A toy's steering swings because this part turns under the gearbox and pushes a flat rod to and fro. The throw is 3 mm, at 86 rpm.

Datum: the axis of a knurled 2 mm steel shaft, and the gearbox's underside as z = 0, measured downward.

- The shaft ends at z = 1.8.
- The PA6 rod lies from z = 1.9 to 3.5, with a 2.8 mm eye.
- Below it is a moving shelf from z = 3.6 to 4.5, with a clear arc 3.4 mm wide under the rod's eye.
- Toward the steering axis, 10.5 mm away, the gearbox's underside drops by 1.2 mm at 5.9 mm from your shaft.

A clutch limits the shaft to 25 mN m in drive, but the rod's force can rise to about 25 N near the ends of its stroke. The rod must stay on when the toy is lifted and its wheels twisted. Annual need: 300,000.

Arm and pin are one acetal moulding, since acetal slides well in the rod's PA6 eye and grips a knurl without a screw.

The arm is 1.7 mm thick and fills the space between gearbox and rod with 0.1 mm free on each side. It is 5 mm wide, which leaves 1.5 mm round the 1.95 mm bore. Its end sweeps 3 + 2.5 = 5.5 mm and clears the step at 5.9 mm.

At 25 mN m the knurl carries 25 N at 1 mm radius. Over about 7.4 mm² of bore that is 3.4 MPa.

The pin is 2.6 mm across and 2.3 mm long. It passes right through the rod and ends at z = 4.1, inside the shelf's arc, so the rod cannot drop off. With 25 N at the rod's middle, 0.9 mm from the root, bending is 22.5 / 1.73 = 13 MPa.

The gate goes on the hub's flank, where nothing passes.

The model, in CadQuery:

```python
"""Steering crank.

The origin lies on the shaft's axis, in the arm's face toward the gearbox: the brief's z = 0.1. z runs downward, as in the brief.
DECK, TURRET_UNDER and the heights made from them count upward from the floor that the toy stands on.
"""

import math
import cadquery as cq

TIGHT = 1.95
LEAD_IN = 0.25


def tan(degrees):
    return math.tan(math.radians(degrees))


PLATE = 1.2  # thickness of the gearbox's floor, over the crank
TURRET_UNDER = 13.4
THROW = 3
CRANK_W = 5
ROD_PIN = 2.6
DECK = 19.1
CRANK_H = 1.7
CRANK_TOP = DECK - PLATE - 0.1
CRANK_PIN_END = TURRET_UNDER + 0.4
LAY_FOOT = CRANK_TOP - CRANK_H


def bore(size, low, high):
    """A bore along z with a lead-in at both ends."""
    r = size / 2
    corners = [(0, low), (r + LEAD_IN, low), (r, low + LEAD_IN), (r, high - LEAD_IN), (r + LEAD_IN, high), (0, high)]
    return cq.Workplane("XZ").polyline(corners).close().revolve(360, (0, 0, 0), (0, 1, 0))


def post(size, height, draft):
    """A drafted round post that stands on its wide end."""
    return cq.Workplane(obj=cq.Solid.makeCone(size / 2, size / 2 - height * tan(draft), height))


throw = THROW
pin = ROD_PIN
height = LAY_FOOT - CRANK_PIN_END

crank = (
    cq.Workplane("XY")
    .center(throw / 2, 0)
    .slot2D(throw + CRANK_W, CRANK_W)
    .extrude(CRANK_H)
    .union(post(pin, height, 0.6).translate((throw, 0, CRANK_H)))
    .faces(">Z")
    .edges()
    .chamfer(LEAD_IN)
    .cut(bore(TIGHT, 0, CRANK_H))
)

result = crank
```
